Partway up the sensor mast we need a shelf for the warning beacon, which also gives the mast's rear stay a foot. Zero is the column's axis; y points astern.

- Column: aluminium tube, 50 x 80 mm, long side fore and aft, corner radius 6 mm. It runs on upward through the shelf and is welded to it.
- Beacon: 84 mm across, centred at y = −84 mm. Two M4 screws from below at x = ±26 mm; its lead leaves through the middle.
- Stay: round aluminium bar, 25 mm thick, welded on top at y = +122 mm. It props the plate under the lidar.
- A gusset of 9.5 mm plate supports the shelf from below, behind the column.

The shelf is at hand height, and people will grab it: allow for 200 N at the top of the mast. Yearly need: 150.

Everything here is welded aluminium, so the shelf is 9.53 mm plate in 6061-T6, laser cut. The thickness gives the stay a firm foot and enough metal for the welds.

The column passes through a cut-out 1.2 mm larger than itself. Extruded tube of this size may be some 0.7 mm oversize: it would jam in a cut-out with only 0.3 mm to spare, and here it still has 0.5 mm. In return, the cut-out doesn't set the shelf's place. On a tube of nominal size the shelf can turn by 1° and tip by nearly 6°, or about 10 mm at its sides, so it is centred on the column with shims and set square to it before it is tacked. The gap is then 0.6 mm a side, which the welds bridge.

The beacon's base ends only 2 mm ahead of the column, and a weld bead on top would keep it off its seat. Across the column's front, the shelf is therefore welded from below only.

Ahead, the plate reaches about 10 mm beyond the beacon and so takes a knock first. Behind, it runs some 14 mm past the stay, which leaves room for a weld all round. It is 210 mm wide.

Because hands will find it, every corner of the outline is rounded to 32 mm, and the cut edges are tumbled before coating. Two 4.5 mm holes take the beacon's screws, and a 10.5 mm hole between them takes its lead.

The part in FreeCAD (millimetres):

```python
"""Mast shelf. Its underside is z = 0; the column's axis is at y = 78, so y here is 78 more than in the brief."""

import FreeCAD as App
import Part
from FreeCAD import Vector

PLATE = 9.53
CLEAR = {3: 3.4, 4: 4.5, 5: 5.5, 6: 6.6, 8: 9, 10: 11, 12: 13.5}  # ISO 273
SIDES = (-1, 1)  # the robot's right, its left
COLUMN = (50, 80)
COLUMN_R = 6
COLUMN_PLAY = 1.2  # extruded tube may be 0.7 oversize
COLUMN_Y = 78
SHELF_HALF = 105
SHELF_Y = (-50, 192, 228)
SHELF_R = 32
BEACON_Y = -6
BEACON_SCREW_X = 26
BEACON_HOLE = 10.5


def mirrored(half):
    """A whole outline from its +x half."""
    return [*half, *[(-x, y) for x, y in half[::-1] if x]]


def rounded(prism, radius):
    """The prism with all its upright edges filleted."""
    return prism.makeFillet(radius, [e for e in prism.Edges if e.BoundBox.ZLength > PLATE / 2])


def holes(points, diameter):
    return [Part.makeCylinder(diameter / 2, PLATE, Vector(x, y, 0)) for x, y in points]


front, corner, tail = SHELF_Y
outline = [Vector(x, y, 0) for x, y in mirrored(
    [(0, front - 8), (SHELF_HALF, front + 4), (SHELF_HALF, corner), (0, tail)])]
shelf = Part.Face(Part.makePolygon(outline + outline[:1])).extrude(Vector(0, 0, PLATE))
shelf = rounded(shelf, SHELF_R)

# across the column's front, weld from below only: the beacon sits close ahead
width, depth = (size + COLUMN_PLAY for size in COLUMN)
column = Part.makeBox(width, depth, PLATE, Vector(-width / 2, COLUMN_Y - depth / 2, 0))
shelf = shelf.cut(rounded(column, COLUMN_R))

for hole in [
    *holes([(s * BEACON_SCREW_X, BEACON_Y) for s in SIDES], CLEAR[4]),
    *holes([(0, BEACON_Y)], BEACON_HOLE),
]:
    shelf = shelf.cut(hole)

result = shelf
Part.show(result)
```
